- Carries drive across the side of a robot's wrist, always through an idler to an equal gear. Four per robot, 6,000 a year.
- Peak torque 37 N m; up to 1,440 rpm for moments; semi-fluid grease.
- Datum: the seat that the gear is clamped against, z outward. On three shafts it is the inner ring of a 35 mm ball bearing, on the fourth a shoulder.
- Shaft: 25 mm, with an 8 mm key; a 34 mm end washer clamps the gear at z 34.
- Idler: module 2.5, 58 teeth, 20° pressure angle, centres 145 mm apart, teeth from z 20 to 34.
- Below three of them lies a fixed flange with a 54 mm bore, its face at z 4 and its screw heads up to z 10. Below the fourth lies a reducer with a 48 mm bore, up to z 14.

The centres and the idler leave one answer for the teeth: 58 of module 2.5, with a tip circle of 150 mm. What remains is how to hold them clear of what lies below.

A slim hub, 44 mm across and 20 mm long, dips into the bore, 2 mm clear even in the reducer's, and stands on the seat. The disc then runs 10 mm above the screw heads and 6 mm above the reducer.

Peak tooth force is 37 / 0.0725 = 510 N. Over a 14 mm face that is about 35 MPa at the root, so the disc can stay plain and solid, which is quick to turn.

At 10.9 m/s on the pitch circle the flanks must last. Tempered 42CrMo4 is finish-hobbed, then hardened by induction in the teeth only. An unquenched disc stays flat, which spares 6,000 gears a year a tooth-grinding step. The bore is ground last.

The part in CadQuery (millimetres):

```python
"""Train gear."""

import math
import cadquery as cq

MODULE, TEETH = 2.5, 58
LOW, HIGH = 20, 34
HUB_D, BORE_D = 44, 25
EDGE = 0.5
KEY_8 = (8, 3.3, 4)
PRESSURE_ANGLE, BACKLASH = 20, 0.06


def polar(r, degrees):
    return r * math.cos(math.radians(degrees)), r * math.sin(math.radians(degrees))


def tip(module, teeth):
    return module * (teeth + 2)


def half_tooth(module, teeth, r):
    """Half a tooth's angle at radius r, in degrees."""
    angle = math.radians(PRESSURE_ANGLE)
    roll = math.acos(min(module * teeth / 2 * math.cos(angle) / r, 1))
    return math.degrees((math.pi / 2 - BACKLASH / module) / teeth + math.tan(angle) - angle - math.tan(roll) + roll)


def tooth_gaps(module, teeth, low, high):
    """What the hob takes away: a ring whose inner edge is the involute teeth, the first tooth on +x."""
    root, top = module * (teeth / 2 - 1.25), tip(module, teeth) / 2 + 0.3
    radii = [root + (top - root) * k / 6 for k in range(7)]
    flanks = [
        [polar(r, 360 * k / teeth + side * half_tooth(module, teeth, r)) for r in radii[::-side]]
        for k in range(teeth)
        for side in (-1, 1)
    ]
    ring = cq.Workplane("XY", origin=(0, 0, low)).circle(top + 2).moveTo(*flanks[0][0])
    for k, flank in enumerate(flanks):
        if k:
            ring = ring.lineTo(*flank[0])
        ring = ring.spline(flank[1:], includeCurrent=True)
    return ring.close().extrude(high - low)


hub_r, tip_r, bore_r = HUB_D / 2, tip(MODULE, TEETH) / 2, BORE_D / 2

blank = (
    cq.Workplane("XZ")
    .polyline([
        (bore_r + EDGE, 0),
        (hub_r - EDGE, 0),
        (hub_r, EDGE),
        (hub_r, LOW),
        (tip_r - EDGE, LOW),
        (tip_r, LOW + EDGE),
        (tip_r, HIGH - EDGE),
        (tip_r - EDGE, HIGH),
        (bore_r + EDGE, HIGH),
        (bore_r, HIGH - EDGE),
        (bore_r, EDGE),
    ])
    .close()
    .revolve(360, (0, 0, 0), (0, 1, 0))
)

key_width, key_depth = KEY_8[:2]
keyway = cq.Workplane("XY", origin=(0, 0, -1)).box(
    bore_r + key_depth, key_width, HIGH + 2, centered=(False, True, False)
)

result = blank.cut(tooth_gaps(MODULE, TEETH, LOW, HIGH)).cut(keyway)
```
